We want a sealed key surface for the front of a butcher's scale, worked with wet gloves and wiped down daily. Take the centre of its recess as datum.

- The recess in the plastic front is 162.6 × 36.6 mm, corner radius 7.3, and 0.25 deep.
- Four switch buttons, 6.8 mm in diameter, stand at x ±15.5 and ±46.5 on the centre line, in 7.6 mm holes.
- Their tops are 0.65 mm above the recess floor. Each clicks after 0.3 mm, at 2.6 N.

A finger must find each key by touch, and no key may be held down at rest. Water must not reach the holes. 1,500 a year.

A single film bonded over the whole recess closes all four holes. It is 0.25 mm polyester, flush with the front, and 162 × 36 mm, which leaves 0.3 mm of play all round.

Each key is an oval of 18 × 12.5 mm, embossed 0.9 mm high, so a gloved finger can feel it. Between ovals 13 mm of flat film stays bonded. The underside of an oval lies 0.25 mm above its button, so nothing is pressed at rest. A push takes up that gap and then the switch's 0.3 mm: 0.55 mm in all, less than the height of the oval.

The flanks slope over 0.6 mm, which lets the film be formed hot over a simple tool and released. The outline is trimmed afterwards.

CAD program (FreeCAD, mm):

```python
"""Keypad."""

import FreeCAD as App
import Part
from FreeCAD import Vector

KEYPAD_W, KEYPAD_H, KEYPAD_R = 162, 36, 7
KEY_PITCH = 31
KEY_W = 18
KEY_H = 12.5
KEY_RISE = 0.9
KEY_FLANK = 0.6
FILM_T = 0.25
KEYS = [Vector((k - 1.5) * KEY_PITCH, 0, 0) for k in range(4)]


def plate(w, h, r, t):
    box = Part.makeBox(w, h, t, Vector(-w / 2, -h / 2, 0))
    uprights = [e for e in box.Edges if abs(e.tangentAt(e.FirstParameter).z) > 0.9]
    return box.makeFillet(r, uprights)


def ellipse(rx, ry, z):
    return Part.Wire(Part.Ellipse(Vector(0, 0, z), rx, ry).toShape())


def key_pillow():
    foot = ellipse(KEY_W / 2, KEY_H / 2, 0)
    top = ellipse(KEY_W / 2 - KEY_FLANK, KEY_H / 2 - KEY_FLANK, KEY_RISE)
    return Part.makeLoft([foot, top], True)


pillow = key_pillow()
pillows = [pillow.translated(pos) for pos in KEYS]

film = (
    plate(KEYPAD_W, KEYPAD_H, KEYPAD_R, FILM_T)
    .fuse([p.translated(Vector(0, 0, FILM_T)) for p in pillows])
    .cut(pillows)
)

result = film
Part.show(result)
```
